Under a garden robot's chassis hangs a housing with a steering gear, open at the top into the dry electronics bay. Seal the joint between them.

Both openings have the same outline, symmetrical about the centre line. Its half-width is 76 mm from the front edge to 52 mm behind it, then narrows in a straight line to 38 mm at the rear edge, 96 mm behind the front; the corners have a 10 mm radius. The housing's flange is 5.5 mm wide round the opening. Four screw bosses stand outside, nowhere nearer than 6.9 mm to the opening, and hold the two faces 1.0 mm apart.

Both faces are plain moulded plastic. The joint sees hosing and splashed mud, and is opened only for repair. One per machine, 30,000 a year.

Two moulded faces are never quite flat, and thin flanges bend under a hard seal. Soft closed-cell foam follows them at low force and takes up no water. It is cut from self-adhesive sheet, so it stays on the housing while that is lifted into place from below.

The sheet is 1.5 mm thick. The bosses hold the gap at 1.0 mm, which squeezes the foam by a third however hard the screws are driven.

The ring is 4 mm wide. Its inner edge follows the opening, so no ledge is left inside, and its outer edge stays 1.5 mm within the flange. It passes inside all four screws, so it needs no screw holes that could leak. The outer corners have a 14 mm radius, which keeps the width even all round.

CAD program (CadQuery, mm):

```python
"""Steering gasket.

x = 0 is the centre line and x runs to the robot's left; y runs rearward, with the openings' front edge at y = 362; z runs up from the housing's flange.
"""

import cadquery as cq

TRAY = [(76, 362), (76, 414), (38, 458)]


def paired(points):
    """Points of the left side, followed by their mirror images in the opposite order."""
    return [*points, *((-x, y) for x, y in points[::-1] if x)]


tray = cq.Workplane("XY").polyline(paired(TRAY)).close().extrude(1.5).edges("|Z").fillet(10)

result = (
    tray.faces(">Z").wires().toPending()
    .offset2D(4)
    .extrude(-1.5, combine=False)
    .cut(tray)
)
```
